- 240 a year, six to a vehicle: each lets the light of a 1.3 W LED out of an underwater vehicle's dry nose.
- Sea water on the front at 3.0 MPa (300 m), air behind.
- Datum: the ledge on which the part rests.
- Bore: 26 mm, in aluminium, with a 0.6 mm lead-in at its mouth.
- Ledge: leaves an opening of 20 mm.
- A retaining plate lies 9.2 mm above the ledge, with an opening of 20 mm. It must not squeeze the part.
- The joint must be tight at the surface as well as at depth, and the part must be replaceable from outside.

A thick disc on a ledge is enough, since the sea presses it home. Cast acrylic is clear, cheap and easily turned from rod; both faces are then polished. An LED this small won't soften it.

The disc is 9 mm thick, which leaves 0.2 mm under the retaining plate. Over the 20 mm opening the bending stress is about 1.26 x 3.0 x (10/9)² = 4.7 MPa, low enough for acrylic under long load. The ledge carries π x 13² x 3.0 = 1.6 kN on about 190 mm², or 8.4 MPa.

The diameter is 25.9 mm, a loose fit in the 26 mm bore. A groove round the edge, 2 mm wide, holds an O-ring of 1.5 mm cord in a radial gap of 1.2 mm. That squeezes it 20% at any depth, without clamping. The groove lies 3.5 mm behind the front face. Small chamfers protect the edges.

The part in build123d (millimetres):

```python
"""Port window. x runs inward from the front face, which the sea presses on; the ledge, the brief's datum, is at x = 9."""

from math import copysign, cos, radians, sin, tan
from build123d import *

def polar(r, angle):
    return r * cos(radians(angle)), r * sin(radians(angle))


def facing(origin, out, x_dir=(1, 0, 0)):
    """A place whose z axis points along out."""
    return Plane(origin, x_dir, out).location


def radial(x, clock, r):
    return facing((x, *polar(r, clock)), (0, *polar(1, clock)))


MID_SEAM = 735
SPIGOT_R = 102.96
GROOVE_W, GROOVE_R = 4.8, 100.2  # for O-rings 200 x 3.5
SIX_CLOCKS = range(30, 360, 60)
PRY_L = 18
PRY_W = 6
PRY_DEPTH = 5


def grooves(middles, r=SPIGOT_R, floor=GROOVE_R, width=GROOVE_W):
    return [p for x in middles for p in ((x - width / 2, r), (x - width / 2, floor), (x + width / 2, floor), (x + width / 2, r))]


WINDOW_D = 26
WINDOW_T = 9
WINDOW_SEAL = 3.5
SMALL_GROOVE_W, SMALL_GROOVE_DEPTH = 2, 1.2  # for O-rings of 1.5 cord
CONNECTOR_D = 18
LINK_L = 46
LINK_W = 11
LINK_SEAT = 113
LINKS = [radial(MID_SEAM, c, LINK_SEAT) for c in SIX_CLOCKS]


def trace(corners, closed=False):
    """The path through corners as (point, radius): radius 0 for a line to that point, positive for an arc that turns left."""
    path = []
    for k, corner in enumerate(corners):
        if len(corner) == 2 or not (closed or 0 < k < len(corners) - 1):
            path.append((corner[:2], 0))
            continue
        here = Vector(corner[:2])
        before, after = ((Vector(c[:2]) - here).normalized() for c in (corners[k - 1], corners[(k + 1) % len(corners)]))
        back = corner[2] / tan(radians(before.get_angle(after)) / 2)
        start, end = here + before * back, here + after * back
        path += [((start.X, start.Y), 0), ((end.X, end.Y), copysign(corner[2], after.cross(before).Z))]
    return path


def chain(path):
    edges = []
    for (a, _), (b, r) in zip(path, path[1:]):
        a, b = Vector(a), Vector(b)
        if r:
            rise = r - copysign((r * r - (b - a).length ** 2 / 4) ** 0.5, r)
            edges.append(Edge.make_three_point_arc(a, (a + b) / 2 + (b - a).normalized().cross(Vector(0, 0, rise)), b))
        elif (b - a).length > 1e-6:
            edges.append(Edge.make_line(a, b))
    return Wire(edges)


def outline(corners):
    path = trace(corners, closed=True)
    face = Face(chain([*path, path[0]]))
    return face if face.normal_at().Z > 0 else -face


def section(outside, inside=None):
    """The corners of a turned piece's half section."""
    return [*outside, *(inside or [(outside[0][0], 0), (outside[-1][0], 0)])[::-1]]


def turn(outside, inside=None, mode=Mode.ADD):
    """Revolves a profile (x, r) about x."""
    revolve(outline(section(outside, inside)), Axis.X, mode=mode)


def drill(*patterns):
    for holes in patterns:
        wall, top = [], 0.5
        for d, depth in holes.steps:
            wall, top = [*wall, (top, d / 2), (-depth, d / 2)], -depth
        if holes.d:
            wall += [(top, holes.d / 2), (-holes.depth, holes.d / 2)]
        if holes.lead_in:
            k = 2 * bool(holes.steps)
            z, r = wall[k]
            wall[k:k + 1] = [(z, r + holes.lead_in + max(z, 0)), (min(z, 0) - holes.lead_in, r)]
        if holes.d and not holes.through:
            wall += [(-holes.depth, holes.core / 2), (-holes.drilled, holes.core / 2), (-holes.drilled - 0.3 * holes.core, 0)]
        hole = Solid.revolve(Plane.ZX * outline(section(wall)), 360, Axis.Z)
        add([place * hole for place in holes.places], mode=Mode.SUBTRACT)


def connector_outline(room=0):
    """A connector's flange with its lug."""
    with BuildSketch() as shape:
        with Locations((CONNECTOR_D / 4, 0)):
            SlotOverall(1.5 * CONNECTOR_D + 2 * room, CONNECTOR_D + 2 * room)
    return shape.face()


def window_profile():
    r = WINDOW_D / 2 - 0.05
    return [(0, r - 0.5), (0.5, r), *grooves([WINDOW_SEAL], r, WINDOW_D / 2 - SMALL_GROOVE_DEPTH, SMALL_GROOVE_W), (WINDOW_T - 0.3, r), (WINDOW_T, r - 0.3)], None


profile = window_profile()
holes = ()
link_seats = False
pry = ()
flats = ()

with BuildPart() as piece:
    turn(*profile)
    for seat in flats:
        extrude(seat * connector_outline(0.5), 2, mode=Mode.SUBTRACT)
    if pry:
        with BuildSketch(*pry):
            SlotOverall(PRY_L, PRY_W, rotation=90)
        extrude(amount=PRY_DEPTH, both=True, mode=Mode.SUBTRACT)
    if link_seats:
        with BuildSketch(*LINKS):
            SlotOverall(LINK_L + 1, LINK_W + 1)
        extrude(amount=5, mode=Mode.SUBTRACT)
    drill(*holes)

result = piece.part
```
